- One of two upright walls of a drone's payload bay, set into the foam body. It ties the payload floor to the wing's tube sleeves.
- Datum: middle of the floor plate's underside; distances run aft and up.
- Floor plate: 2 thick, with tabs 9 wide at -37, 0 and 37.
- Sleeves that cross the bay: 14 across at -65, 77 up; 12 across at 65, 71.5 up. They are laid in from above.
- Wires run in a groove outboard of the wall, 46 to 64 up. Its cover is 116 x 20, centred 55 up on the bay side, with M2 screws 106 apart.
- The hull's outer skin passes 14 below the datum at 49 aft, and only 10 below at 79 aft.
- The space ends 90 aft and 87 up.
- Load: 1 kg at 3 g, shared by two walls, so 15 N each. 1,200 a year.

At 15 N the wall needs stiffness and good glue faces more than strength. Plywood 3 thick gives both, and the laser cuts every slot in one pass.

The wall is 160 long and 86 high. Its lower rear corner is cut off, since the hull's skin closes in there and a square corner would leave only about 3 of foam over it.

Both sleeve slots are open at the top, so the sleeves drop in once walls and floor are joined; glue then holds them. Three slots of 12 x 2.1 take the floor's tabs.

A window of 88 x 14 opens the wire groove. Beside it are holes for pronged M2 nuts, because a screw thread in 3 mm plywood would strip. Three openings of 35 x 28 save weight, with bars 9 wide between them.

The model, in CadQuery:

```python
"""Side frame. Drawn in (station, z) from the middle of the payload plate's underside."""

import cadquery as cq

MAIN_SPAR, REAR_SPAR = (386, 212, 12), (516, 206.5, 10)  # station (distance aft of the drone's nose), height, diameter of the spar inside each sleeve; sleeves are 2 larger
SPARS = (MAIN_SPAR, REAR_SPAR)
BAY_START = 370
BAY_END = 530
FRAME_T = 3
FRAME_Z = (128, 214)
PAYLOAD_AT = 451
PAYLOAD_Z = 135
PAYLOAD_T = 2
PAYLOAD_TABS = (-37, 0, 37)
TAB_WIDTH = 12
WIRE_GROOVE_Z = (181, 199)
WIRE_COVER_HOLES = 106
T_NUTS = {2: (3, 3, 8, 0.6, 1), 3: (4, 4, 10, 0.8, 1.2)}  # by thread: barrel and its length, flange and its thickness, prongs; these are drawn round, in drilled pilot holes
GLUE = 0.1


def t_nut_holes(thread):
    barrel, _, flange, _, prong = T_NUTS[thread]
    return (
        cq.Workplane("XY")
        .circle(barrel / 2)
        .polarArray((flange - prong) / 2 - 0.3, 0, 360, 3)
        .circle(prong / 2)
        .extrude(FRAME_T)
    )


def side_frame_corners(grow=0):
    low, high = FRAME_Z
    return [(BAY_START - grow, low - grow), (BAY_END - 30, low - grow), (BAY_END + grow, low + 24), (BAY_END + grow, high + grow), (BAY_START - grow, high + grow)]


nut_holes = t_nut_holes(2)
groove_y = sum(WIRE_GROOVE_Z) / 2 - PAYLOAD_Z

part = (
    cq.Workplane("XY")
    .polyline([(s - PAYLOAD_AT, z - PAYLOAD_Z) for s, z in side_frame_corners()])
    .close()
    .extrude(FRAME_T)
)
for s, z, d in SPARS:
    sleeve = d + 2 + GLUE
    part = part.cut(
        cq.Workplane("XY")
        .pushPoints([(s - PAYLOAD_AT, z - PAYLOAD_Z + 10)])
        .slot2D(20 + sleeve, sleeve, 90)
        .extrude(FRAME_T)
    )

tab_slots = (
    cq.Workplane("XY")
    .pushPoints([(y, PAYLOAD_T / 2) for y in PAYLOAD_TABS])
    .rect(TAB_WIDTH, PAYLOAD_T + 0.1)
    .extrude(FRAME_T)
)
wire_opening = (
    cq.Workplane("XY")
    .center(0, groove_y)
    .rect(88, 14)
    .extrude(FRAME_T)
    .edges("|Z")
    .fillet(4)
)
part = part.cut(tab_slots).cut(wire_opening)

for x in (-WIRE_COVER_HOLES / 2, WIRE_COVER_HOLES / 2):
    part = part.cut(nut_holes.translate((x, groove_y, 0)))

windows = (
    cq.Workplane("XY")
    .center(-6, 25)
    .rarray(44, 1, 3, 1)
    .rect(35, 28)
    .extrude(FRAME_T)
    .edges("|Z")
    .fillet(6)
)
part = part.cut(windows)

result = part
```
